Each idler shaft of a carton lift turns four endless chains together, and they must stay in step to the tooth. Please design the sprocket for these shafts: 12 a lift, 480 a year.

- Chain: ISO 606 12A-1 (pitch 19.05, roller 11.91, inner width 12.57 mm), on a pitch circle of 152 mm.
- Shaft: 35 mm, with a 10 x 8 mm parallel key standing 3 mm out of it. The key's rounded end takes 5 mm of the bearing length.
- The chains lie in two pairs, 50 mm apart in each pair. Measured inboard from the inner chain's middle plane, a loose wheel on the shaft ends at 34.5 mm. The sprocket must stop it there with less than 0.5 mm of play.
- Platform fittings pass inboard of the chain, 66 mm from the axis.

In a jam one chain pulls with up to 3.68 kN, and the others may be slack. Speed is 42 rpm, two shifts a day, with oiled chain in cardboard dust.

A 152 mm pitch circle at 19.05 mm pitch means 25 teeth. They are 11.7 mm wide, to run inside the chain's 12.57.

C45 suits because the teeth can be hardened against dust and two-shift wear while the hub stays tough. The blank is turned, the teeth are milled and hardened, the keyway is broached and the bore ground. The finish is blackened.

The hub stands on one side only, inboard. The whole sprocket is 40 mm long, so its hub ends 34.15 mm from the chain's plane and stops the loose wheel with 0.35 mm of play. On the outer chain the same hub ends 10 mm before the next sprocket. At 60 mm diameter the hub is well inside the fittings that pass 66 mm from the axis.

If one chain pulls alone, the key carries 3,680 x 0.076 = 280 N m. That is 16 kN at the shaft's surface, on about 35 x 3 mm of key: 152 MPa, little more than half of C45's yield point. An M8 set screw in the hub keeps the sprocket in place along the shaft.

The part in CadQuery (millimetres):

```python
"""Idler sprocket."""

import math
import cadquery as cq

CHAIN_12A = (19.05, 11.91, 12.57, 18, 2.4, 11.7)
SHAFT_TEETH = 25
IDLER_D = 35
KEYS = {45: (14, 9, 5.5, 3.8), 35: (10, 8, 5, 3.3), 20: (6, 6, 3.5, 2.8)}  # DIN 6885: width, height, depth in shaft and hub
BORE_LEAD = 0.5
SPROCKET_L = 40
IDLER_HUB = 60
SET_SCREW_AT = 21


def pitch_radius(chain, teeth):
    return chain[0] / 2 / math.sin(math.pi / teeth)


def tip_radius(chain, teeth):
    return round(2 * pitch_radius(chain, teeth) + chain[0] / 2) / 2


def gap_form(chain, teeth):
    """ISO 606: the radii of seat and flank, half the seat's angle, and the flank's angle."""
    pitch, roller = chain[:2]
    flank = 0.12 * roller * (teeth + 2)
    return 0.505 * roller + 0.05, flank, math.radians(70 - 45 / teeth), 0.47 * pitch / flank


def tooth_gaps(chain, teeth):
    """The gaps of a sprocket, with a tooth on X."""
    pitch, (seat, flank, half, sweep) = chain[0], gap_form(chain, teeth)
    root = (-seat * math.cos(half), seat * math.sin(half))

    def on_flank(angle):
        return (
            -(seat + flank) * math.cos(half) + flank * math.cos(angle - half),
            (seat + flank) * math.sin(half) + flank * math.sin(angle - half),
        )

    middle, tip = on_flank(sweep / 2), on_flank(sweep)
    gap = (
        cq.Workplane("XY")
        .moveTo(*root)
        .threePointArc(middle, tip)
        .lineTo(pitch / 2, 0)
        .lineTo(tip[0], -tip[1])
        .threePointArc((middle[0], -middle[1]), (root[0], -root[1]))
        .threePointArc((-seat, 0), root)
        .close()
        .extrude(chain[5], both=True)
        .val()
    )
    return (
        cq.Workplane("XY")
        .polarArray(pitch_radius(chain, teeth), 180 / teeth, 360, teeth)
        .eachpoint(lambda loc: gap.moved(loc))
    )


def sprocket_outline(chain, teeth, hub, length):
    """The blank from its flat face to the hub's end; z = 0 is the teeth's middle plane."""
    tip, half, relief, run = tip_radius(chain, teeth), chain[5] / 2, round(chain[0] / 12, 1), round(chain[0] / 3)
    end = length - half
    return [(tip - run, -half), (tip, relief - half), (tip, half - relief), (tip - run, half), (hub / 2 + 1, half), (hub / 2, half + 1),
            (hub / 2, end - 1), (hub / 2 - 1, end)]


def bore_outline(d, z0, z1, lead=BORE_LEAD):
    return [(d / 2 + lead, z1), (d / 2, z1 - lead), (d / 2, z0 + lead), (d / 2 + lead, z0)]


def hub_keyway(bore, z0, z1):
    width, _, _, deep = KEYS[bore]
    return (
        cq.Workplane("XY", origin=(0, 0, z0))
        .box(bore / 2 + deep, width, z1 - z0, centered=(False, True, False))
    )


def keyed_sprocket(chain, teeth, bore, hub, length, screw, screw_at):
    outline = sprocket_outline(chain, teeth, hub, length)
    ends = outline[0][1], outline[-1][1]
    set_screw = cq.Workplane("XZ", origin=(0, 0, screw_at)).circle(screw / 2).extrude(-hub)
    return (
        cq.Workplane("XZ")
        .polyline(outline + bore_outline(bore, *ends))
        .close()
        .revolve(360, (0, 0, 0), (0, 1, 0))
        .cut(tooth_gaps(chain, teeth))
        .cut(hub_keyway(bore, *ends))
        .cut(set_screw)
    )


IDLER_SPROCKET = (CHAIN_12A, SHAFT_TEETH, IDLER_D, IDLER_HUB, SPROCKET_L, 8, SET_SCREW_AT)

result = keyed_sprocket(*IDLER_SPROCKET)
```
